An encoder rides on a motor's shaft, and its body must not turn. Yet it has to follow the shaft, which moves up to 0.4 mm lengthwise and 0.04 mm sideways in any direction. Load: only the drag of the encoder's bearings and the pull of its wires.

Datum: shaft axis, encoder's front face z = 0, negative toward its rear.
- Encoder: M3 threads at (0, ±17), each with a 1 mm shim on the face. Body radius 23 down to z −7. A turning hub, 16 across, comes out of the front.
- Housing: two seats at (±32.5, 0), facing rearward at z −5.7, with M3 threads. Clamp plates 8 × 16 press the feet onto them.
- The encoder must be adjustable by 4° either way when fitted.
- 12,000 a year, at about 113 °C.

The arm must be stiff in rotation and soft in every other direction, so it is a thin spring: 0.5 mm stainless 301, stamped and bent in one die.

A plate 42 × 30 mm lies on the shims, with an 18 mm hole round the hub. Two legs drop 6.7 mm to the feet. Their inner faces stand 25 mm from the axis, 2 mm clear of the encoder. The legs bend along x but are stiff along y.

For movement along y, a slit 34 mm long and 1 mm wide runs beside each encoder screw. It leaves the screw's eye on a beam 1.5 mm wide, which bends that way. The flat plate gives lengthwise, and the shims leave it 1 mm to do so.

The feet are 16 mm wide to match the clamps. Their slots are 8.4 mm long for M3 screws, which allows 2.5 mm either way, or 4.4°. Stiffness and resonance remain to be tested.

The part in CadQuery (millimetres):

```python
"""Torque arm. Z = 0 lies on the two spacers at the encoder's front. The slots let the encoder be turned to its zero.
A slit leaves each eye on a beam. The legs give along X and the beams along Y, so the encoder follows the shaft but can't turn"""

import cadquery as cq

FLANGE_T = 9.9
HOUSING_L = 100.8
JOINT_Z = -FLANGE_T - HOUSING_L
ARM_SCREW = 32.5
ARM_SEAT = -13.5
ENCODER_Z = -118.5
ENCODER_SCREW = 17
ARM_T, ARM_BEND, ARM_W, ARM_LEG, ARM_TIP, ARM_PLATE, ARM_HOLE, ARM_SLOT = 0.5, 3, 16, 25.5, 37, 42, 18, 8.4
ARM_EYE, BEAM_W, SLIT_L, SLIT_W = 7, 1.5, 34, 1
BEAM_AT = ENCODER_SCREW - ARM_EYE / 2
SLIT_AT = BEAM_AT - SLIT_W / 2
SPACER_T = 1
ARM_Z = ENCODER_Z + SPACER_T  # two spacers keep the arm off the encoder's face, so that it bends either way
ARM_RISE = ARM_Z - JOINT_Z - ARM_SEAT

ARM_HOLES = [(ARM_SCREW, 0), (-ARM_SCREW, 0)]
ENCODER_HOLES = [(0, ENCODER_SCREW), (0, -ENCODER_SCREW)]


def arm_plate():
    """The middle of the torque arm, with an eye for each of the encoder's screws."""
    plate = (
        cq.Workplane("XY")
        .rect(ARM_PLATE, 2 * (BEAM_AT + BEAM_W))
        .extrude(ARM_T)
        .edges("|Z")
        .fillet(1.5)
    )
    eyes = cq.Workplane("XY").pushPoints(ENCODER_HOLES).circle(ARM_EYE / 2).extrude(ARM_T)
    return (
        plate.union(eyes)
        .edges("|Z")
        .filter(lambda e: abs(e.Center().x) < ARM_EYE and abs(e.Center().y) < ENCODER_SCREW - 1)
        .fillet(0.5)
    )


def arm_strip():
    """The bent strip with its two legs and feet."""
    outer = ARM_BEND + ARM_T
    return (
        cq.Workplane("XZ")
        .moveTo(0, ARM_T)
        .lineTo(ARM_LEG - outer, ARM_T)
        .tangentArcPoint((outer, -outer))
        .lineTo(ARM_LEG, -ARM_RISE + ARM_BEND)
        .tangentArcPoint((ARM_BEND, -ARM_BEND))
        .lineTo(ARM_TIP, -ARM_RISE)
        .lineTo(ARM_TIP, -ARM_RISE - ARM_T)
        .lineTo(ARM_LEG - ARM_T + outer, -ARM_RISE - ARM_T)
        .tangentArcPoint((-outer, outer))
        .lineTo(ARM_LEG - ARM_T, -ARM_BEND)
        .tangentArcPoint((-ARM_BEND, ARM_BEND))
        .lineTo(0, 0)
        .close()
        .extrude(ARM_W / 2, both=True)
        .mirror("YZ", union=True)
    )


openings = (
    cq.Workplane("XY")
    .circle(ARM_HOLE / 2)
    .pushPoints(ENCODER_HOLES)
    .circle(3.4 / 2)
    .pushPoints(ARM_HOLES)
    .slot2D(ARM_SLOT, 3.4, 90)
    .pushPoints([(0, SLIT_AT), (0, -SLIT_AT)])
    .slot2D(SLIT_L, SLIT_W)
    .extrude(2 * ARM_RISE, both=True)
)

result = arm_strip().union(arm_plate()).cut(openings)
```
